- Turns a screw's rotation into the stroke of a bed actuator's rod. Datum: its rear face.
- Screw: steel, Tr16 x 3, greased, 80 rpm.
- Rod: tube 25 across, its end 20.4 ahead, M22 x 1.5 inside from 5 to 31 mm deep, with notches 3.1 wide, 5 deep. A 3 x 24 spring pin must lock it.
- Guide tube: bore 28.4, four tracks 3.4 wide and 31.8 across at 45°, a slot 8 wide below.
- Two switch levers cross below the slot, outside the tube, 21 to 24.6 below the axis. One is pushed forward by a face at 20 mm, the other back by a face at 11 mm.
- Brass spare nut, 19 across flats, 7 long: sits at the rear, must not turn in this part, takes the push after 0.8 mm of wear.
- 6,000 N push, 4,000 N pull, 7.4 N m. -26 to 65 °C. 20,000 a year.

Fins, lug and pocket in one piece call for a moulding, and acetal slides well on greased steel. The head is drafted both ways from a parting 11 mm from the rear. Both threads are turned afterwards in one chucking, so that they share an axis.

The nut is 50 mm long. Ahead of the pocket's 8 mm, thirteen turns remain: 4,000 / (13 × 68) = 4.5 MPa, and 6.8 at 6,000 N.

The spigot's wall is only 1.8 mm thick between the grooves of its two threads. If the whole push ran along it, it would see 6,000 / 105 = 57 MPa. So most of the turns lie inside the rod's thread, and the load crosses the wall there. That holds only until the brass nut takes the push: it then enters at the pocket's floor, and all of it runs along the wall. Acetal yields at about 65 MPa at 20 °C but at about 40 at 65 °C, so that a worn nut's wall bears only 40 × 105 = 4,200 N when hot, and misses the 6,000 N by 1,800. This is a weak spot, and nothing outside shows when the brass nut takes over: the rod's end play must be measured at each service of the bed, and the drive nut replaced before wear has added 0.8 mm to it.

Four fins, 3 mm wide, take the 7.4 N m, about 120 N each. The lug is 4 mm wide and reaches 24.5 mm from the axis, across the levers' height. The hexagonal pocket keeps the brass nut from turning. A boss beside the hub holds the lock pin, which stands out into the rod's notch.

The part in build123d (millimetres):

```python
"""Drive nut. z = 0 is its rear face, z runs forward along the rod, and below is -y."""

import math
from build123d import *

OFF_LIMIT = 1.8
OVERRUN = 3  # spare travel past each end of the stroke
RIB_DRAFT = 0.5
HEAD_FRONT = 37
EDGE = 0.5  # usual chamfer
LEAN = 11.5  # the screw's turn about the rod's axis, which the nut's thread follows
LEAD = 3
NUT_MINOR = 13
NUT_MAJOR = 16.5
FLANK_ANGLE = 15
NUT_FLAT = 1.15
BEARING_X = HEAD_FRONT
BEARING_W = 15.9
SCREW_X = BEARING_X + BEARING_W  # its shoulder
SEAT_END = 22.8
ROD_THREAD = 22
NUT_X = SCREW_X + SEAT_END + OVERRUN + OFF_LIMIT
NUT_L, NUT_HEAD, CUP_L, NUT_CUP_D, NUT_LEAD_IN = 50, 20, 11, 27, 1.9
FINS, FIN_W, FIN_R, TRIP_W, TRIP_R = 4, 3, 15.6, 4, 24.5  # the trip lug works the limit switches
SAFETY_AF, SAFETY_L, SAFETY_PLAY, SAFETY_GAP = 19, 7, 0.1, 0.8  # it rides without load until the drive nut has worn through the gap
LOCK_D = 3
LOCK_L = 24
LOCK_R = 12.1
LOCK_BOSS_D = 6.2


def tan(degrees):
    return math.tan(math.radians(degrees))


def turned(profile):
    """An outline of (radius, z), revolved about z."""
    with BuildPart() as body:
        with BuildSketch(Plane.XZ):
            Polygon(*profile, align=None)
        revolve(axis=Axis.Z)
    return body.part


def ring(outer, bore, z0, z1, edge=0.0):
    with BuildPart() as body:
        with BuildSketch(Plane.XY.offset(z0)):
            Circle(outer / 2)
            if bore:
                Circle(bore / 2, mode=Mode.SUBTRACT)
        extrude(amount=z1 - z0)
        if edge:
            chamfer(body.edges().filter_by(GeomType.CIRCLE), edge)
    return body.part


def helical_groove(floor_r, mouth_r, floor_w, flank, lead, z0, z1):
    """The turns of a right-hand groove that passes z = 0 on the +x side, from below z0 to above z1."""
    mouth_w = floor_w + 2 * abs(mouth_r - floor_r) * tan(flank)
    with BuildPart() as turn:
        with BuildSketch(Plane.XZ):
            Polygon((floor_r, -floor_w / 2), (mouth_r, -mouth_w / 2), (mouth_r, mouth_w / 2), (floor_r, floor_w / 2), align=None)
        sweep(path=Edge.make_helix(lead, lead, floor_r), is_frenet=True)
    return [Pos(0, 0, k * lead) * turn.part for k in range(math.floor(z0 / lead - 0.5), math.ceil(z1 / lead + 0.5))]


def fluted(outer, root, width, count, start=0):
    """A round section with straight-sided lobes."""
    with BuildSketch() as section:
        with PolarLocations(outer / 4, count, start):
            Rectangle(outer / 2, width)
        Circle(outer / 2, mode=Mode.INTERSECT)
        Circle(root / 2)
    return section.sketch


def nut_phase(x):
    """Where the groove of a nut that begins at x passes its own +x side."""
    return (SCREW_X - x + LEAD / 2 - LEAD * LEAN / 360) % LEAD


def nut_thread(x, length):
    return [Pos(0, 0, nut_phase(x)) * turn for turn in helical_groove(NUT_MAJOR / 2, NUT_MINOR / 2 - 0.2, NUT_FLAT, FLANK_ANGLE, LEAD, -nut_phase(x), length - nut_phase(x))]


NUT_DRAFT = RIB_DRAFT + 0.1
SAFETY_POCKET = SAFETY_L + SAFETY_GAP + 0.2


def nut_head():
    """Cup, hub, fins, the lock pin's boss and the trip lug, drafted both ways from the cup's front face."""
    parting = Plane.XY.offset(CUP_L)
    with BuildPart() as nut:
        for length, hub in ((-CUP_L, NUT_CUP_D), (NUT_HEAD - CUP_L, ROD_THREAD + 2 * EDGE)):
            lean = 2 * abs(length) * tan(NUT_DRAFT)
            loft([parting * fluted(2 * FIN_R, hub, FIN_W, FINS, 45), parting.offset(length) * fluted(2 * FIN_R - lean, hub - lean, FIN_W - lean, FINS, 45)], ruled=True)
            with BuildSketch(parting):
                with Locations((0, -LOCK_R)):
                    Circle(LOCK_BOSS_D / 2)
            extrude(amount=length, taper=NUT_DRAFT)
        with BuildSketch(parting):
            with Locations((0, -(TRIP_R + LOCK_R) / 2)):
                RectangleRounded(TRIP_W, TRIP_R - LOCK_R, EDGE)
        extrude(amount=NUT_HEAD - CUP_L, taper=NUT_DRAFT)
    return nut.part


def safety_pocket():
    with BuildPart() as pocket:
        with BuildSketch():
            RegularPolygon(SAFETY_AF / 2 + SAFETY_PLAY + SAFETY_POCKET * tan(NUT_DRAFT), 6, major_radius=False)
        extrude(amount=SAFETY_POCKET, taper=NUT_DRAFT)
    return pocket.part


spigot, bore, mouth = ROD_THREAD / 2, NUT_MINOR / 2, NUT_MINOR / 2 + NUT_LEAD_IN
with BuildPart() as nut:
    add(nut_head())
    add(turned([(0, NUT_HEAD), (spigot, NUT_HEAD), (spigot, NUT_L - 2 * EDGE), (spigot - 2 * EDGE, NUT_L), (0, NUT_L)]))
    add(safety_pocket(), mode=Mode.SUBTRACT)
    add(turned([(0, SAFETY_POCKET), (mouth, SAFETY_POCKET), (bore, SAFETY_POCKET + NUT_LEAD_IN), (bore, NUT_L - EDGE), (bore + EDGE, NUT_L), (0, NUT_L)]), mode=Mode.SUBTRACT)
    add(Pos(0, -LOCK_R) * ring(LOCK_D, 0, 0, LOCK_L), mode=Mode.SUBTRACT)
    add(nut_thread(NUT_X, NUT_L), mode=Mode.SUBTRACT)

result = nut.part
```
